Sixteen arc magnets sit on the core of a small eight-pole motor, in two rows of eight, each row 10 mm long. This is the sheet from which the whole core is stacked.

- The shaft's seat is 13.97 mm across, with one flat 6.55 mm from the axis. Sheets are bonded to it and pass on up to 1.91 N m.
- The magnets' inner faces have a radius of 12 mm. Each magnet spans 40.5 degrees and is 1.8 mm thick at its edges. A band runs tightly over their crowns.
- The magnets must be spaced evenly without a separate jig.
- To cut cogging, the rear row must stand 7.5 degrees round from the front row. One kind of sheet should serve both rows.
- The core turns at 3,000 rpm.

At 40 sheets of 0.5 mm in each motor, that makes 400,000 a year.

One sheet for two rows means that the offset has to come from turning it over. The poles therefore lie 3.75 degrees off the bore's flat. Twenty sheets one way up and twenty turned over stand 7.5 degrees apart on the same flat of the shaft, and one compound die cuts them all from electrical steel.

The bore is 14 mm, with its flat 6.565 mm from the axis. That leaves 0.03 mm across the diameter for the bond, while the flat takes the torque. Outside, the sheet is 24 mm across, to suit the magnets, with 5 mm of steel behind them for the flux.

Eight ribs space the magnets. Neighbours are 4.5 degrees apart, which is 0.94 mm at this radius, so a rib is 0.8 mm wide. It stands 0.5 mm out, well below the magnets' 1.8 mm edges and the band.

CAD program (build123d, mm):

```python
"""Rotor lamination. The poles lie half the skew off the bore's flat, so that the second pack, turned over, gives the whole skew."""

from build123d import *

SHEET = 0.5
CORE_BORE = 14
CORE_D = 24
CORE_FLAT = 6.55
BOND_PLAY = 0.03
POLES, SKEW, RIB_W, RIB_H = 8, 7.5, 0.8, 0.5

with BuildPart() as sheet:
    with BuildSketch():
        Circle(CORE_D / 2)
        with PolarLocations(CORE_D / 2, POLES, 180 / POLES - SKEW / 2):  # ribs space the magnets
            RectangleRounded(2 * RIB_H, RIB_W, 0.25)
        Circle(CORE_BORE / 2, mode=Mode.SUBTRACT)
        with Locations((0, CORE_FLAT + BOND_PLAY / 2)):
            Rectangle(CORE_BORE / 2, 1, align=(Align.CENTER, Align.MIN))
    extrude(amount=SHEET)

result = sheet.part
```
